In a robot's drive unit, a pair of gears and a chain run between two parallel aluminium plates. Three spacers on each side of the robot hold the plates apart and in line, because the pinion has one bearing in each plate.

- Distance between the plates: 69 mm, face to face.
- The plates are 12 and 10 mm thick. Each has a reamed 8 mm hole on the spacer's axis.
- M5 screws with washers 15 mm across come from the outer faces.
- A shock on the gears can push one plate sideways against the other with 950 N, shared by the three.
- The tips of a gear's teeth pass 9 mm from one spacer's axis.
- Dry, with some chain grease.
- Six a robot, 120 a year.

Distance and alignment are two tasks, so the part has a feature for each. Square shoulders 69 mm apart set the distance. An 8 mm spigot, 5 mm long, at each end finds the reamed hole and sets the position. A plain spacer on a screw would let the plates shift by the screw's clearance.

The body is 12 mm across, which keeps 3 mm from the gear's teeth. Each pillar takes 950 / 3 = 317 N. Held at both ends, it sees 317 × 69 / 2 = 10.9 N m and about 66 MPa at the shoulder, where the thread's hole weakens it. It gives by about 0.12 mm, which the gears can bear in a rare shock.

An M5 thread, 12 mm deep, enters through each spigot. The spigots end inside the plates, so the washers clamp the plates against the shoulders. The pillar is turned from drawn 6061 bar, and both ends are alike, so it can't be fitted the wrong way round.

CAD program (CadQuery, mm):

```python
"""Side pillar."""

import cadquery as cq

PITCH = {3: 0.5, 4: 0.7, 5: 0.8, 6: 1, 16: 2}
HULL_Y = 145
BULKHEAD_Y = 46
BULKHEAD_T = 12
BULKHEAD_OUT = BULKHEAD_Y + BULKHEAD_T
PILLAR_D, SPIGOT_D, SPIGOT_L, PILLAR_TAP = 12, 8, 5, (5, 12)
FLANGE_T = 8
GEAR_PLATE_T = 10
GEAR_PLATE_Y = HULL_Y - FLANGE_T - GEAR_PLATE_T


def tapped(d, depth):
    """Blind threads, drilled three pitches deeper."""
    core, deep = round(d - PITCH[d], 1) / 2, depth + 3 * PITCH[d]
    return (
        cq.Workplane("XZ")
        .polyline([(0, 0), (d / 2, 0), (d / 2, -depth), (core, -depth), (core, -deep), (0, -deep - 0.6 * core)])
        .close()
        .revolve(360, (0, 0, 0), (0, 1, 0))
    )


SIDE_PILLAR_L = GEAR_PLATE_Y - BULKHEAD_OUT
long = SIDE_PILLAR_L

# A spigot at each end, which fits a reamed hole.
spigots = (
    cq.Workplane("XY", origin=(0, 0, -SPIGOT_L))
    .circle(SPIGOT_D / 2 - 0.01)
    .extrude(long + 2 * SPIGOT_L)
    .edges("%CIRCLE")
    .chamfer(0.5)
)

bar = (
    cq.Workplane("XY")
    .circle(PILLAR_D / 2)
    .extrude(long)
    .edges("%CIRCLE")
    .chamfer(0.3)
    .union(spigots)
)

thread = tapped(*PILLAR_TAP)
bar = bar.cut(thread.translate((0, 0, long + SPIGOT_L)))
bar = bar.cut(thread.mirror("XY").translate((0, 0, -SPIGOT_L)))

result = bar
```
